This base carries an optical detector behind a motor's rear bearing, square and central to the shaft, and helps to keep dust out. Origin: shaft axis on the bracket's back face; depth rearward, angles from x towards y.

- Bracket: M3 threads at radius 24, at 90°, 210° and 330°. A boss 41 mm across stands 3.8 high, with a 29 mm opening. The bearing's rear face is at depth 1.5. Screw heads 3.5 high sit at radius 24, at 30°, 150° and 270°.
- A turning hub, 19 across, passes through the middle.
- Detector board: front face at depth 9.5, 1 thick. Its 2.2 mm tapping screws are at (±6.4, −23), its 1.6 mm locating holes at (±6.4, −15.8).
- A dust ring, 59.7 outside at its foot, stands on the base at depth 6. Three 2.9 mm tapping screws come through it at radius 25.2, at 0°, 120° and 240°, to depth 2.2. The ring's own bosses round these screws end at depth 9.5.

Room is 66 mm across. Warm, dry, 30,000 a year.

The detector must keep its place as the motor warms, and the base has many bosses, so I mould it in PBT with 30% glass.

It is a plate 2 mm thick and 63 across, on three feet 4 mm high. That height clears the boss by 0.2 mm and the screw heads by 0.5. A collar 28.9 mm across enters the bracket's opening and centres everything on the bearing's axis. The 25.5 mm hole clears the hub by 3.25 mm all round.

Posts 3.5 mm high bring the board to depth 9.5. Two of them end in 1.5 mm pegs, which place the board; the other two have 1.8 mm holes for its screws, which only hold it.

A lip 1.2 mm high round the edge centres the dust ring with about 0.25 mm play a side and covers the joint. Under the ring's screws, bosses on both faces of the plate give 8.5 mm of material for the threads. Posts and feet have 1° of draft.

CAD program (FreeCAD, mm):

```python
"""Encoder housing. z = 0 is the plate's rear face, at depth 6; z points forward, to the bracket."""

import math
import FreeCAD as App
import Part
from FreeCAD import Vector

DRAFT = 1
LEAD = 0.3  # lead-in chamfers
CLEAR = {2: 2.4, 2.5: 2.9, 3: 3.4, 4: 4.5}
REAR_OPENING = 29
INNER_SCREW_R = 24
HOUSING_AT = 90
FOOT_D, FOOT_H, HOUSING_T, HOUSING_D = 6.2, 4, 2, 63
HOUSING_ID, HOUSING_COLLAR = 25.5, 2.2
POST_H = 3.5
RING_D = 60
RING_SCREW_R, RING_BOSS_D, RING_BOSS_L = 25.2, 6.2, 3
DETECTOR_T = 1
DETECTOR_SCREW = (6.4, -23)
DETECTOR_PEG, DETECTOR_PEG_D = (6.4, -15.8), 1.5


def polar(radius, angle):
    return radius * math.cos(math.radians(angle)), radius * math.sin(math.radians(angle))


def three(radius, first):
    return [polar(radius, first + 120 * k) for k in range(3)]


HOUSING_SCREWS = three(INNER_SCREW_R, HOUSING_AT)
RING_SCREWS = three(RING_SCREW_R, 0)
DETECTOR_SCREWS = [(side * DETECTOR_SCREW[0], DETECTOR_SCREW[1]) for side in (-1, 1)]
DETECTOR_PEGS = [(side * DETECTOR_PEG[0], DETECTOR_PEG[1]) for side in (-1, 1)]


def section(*points):
    """Half of a round piece's section, from (radius, z) points."""
    corners = [Vector(r, 0, z) for r, z in points]
    return Part.Face(Part.makePolygon(corners + corners[:1]))


def boss(x, y, z, d, high):
    """Drafted round boss from height z, narrowing towards its end; a negative height goes down."""
    length = abs(high)
    end_r = d / 2 - length * math.tan(math.radians(DRAFT))
    return Part.makeCone(d / 2, end_r, length, Vector(x, y, z), Vector(0, 0, math.copysign(1, high)))


collar_r, lip_r = REAR_OPENING / 2 - 0.05, RING_D / 2 + 0.1
housing = section((HOUSING_ID / 2, 0), (lip_r, 0), (lip_r + 0.1, -1.2), (HOUSING_D / 2 - 0.1, -1.2), (HOUSING_D / 2, 0), (HOUSING_D / 2 - 0.04, HOUSING_T), (collar_r, HOUSING_T),
                  (collar_r, HOUSING_T + HOUSING_COLLAR - LEAD), (collar_r - LEAD, HOUSING_T + HOUSING_COLLAR),
                  (HOUSING_ID / 2 + 0.1, HOUSING_T + HOUSING_COLLAR)).revolve(Vector(0, 0, 0), Vector(0, 0, 1), 360)

bosses = []
for places, d, z, high in ((HOUSING_SCREWS, FOOT_D, HOUSING_T, FOOT_H), (RING_SCREWS, RING_BOSS_D, HOUSING_T, RING_BOSS_L), (RING_SCREWS, RING_BOSS_D, 0, -POST_H), (DETECTOR_SCREWS, 4.6, 0, -POST_H),
                           (DETECTOR_PEGS, 3, 0, -POST_H)):
    bosses += [boss(x, y, z, d, high) for x, y in places]
housing = housing.multiFuse(bosses)

pegs = [Part.makeCone(DETECTOR_PEG_D / 2, DETECTOR_PEG_D / 2 - 0.05, DETECTOR_T, Vector(x, y, -POST_H), Vector(0, 0, -1))
        for x, y in DETECTOR_PEGS]
housing = housing.multiFuse(pegs).removeSplitter()

bottom, top = -POST_H - 1, HOUSING_T + FOOT_H + 1
holes = []
for places, d in ((HOUSING_SCREWS, CLEAR[3]), (RING_SCREWS, 2.4), (DETECTOR_SCREWS, 1.8)):
    holes += [Part.makeCylinder(d / 2, top - bottom, Vector(x, y, bottom)) for x, y in places]
housing = housing.cut(holes)

result = housing
Part.show(result)
```
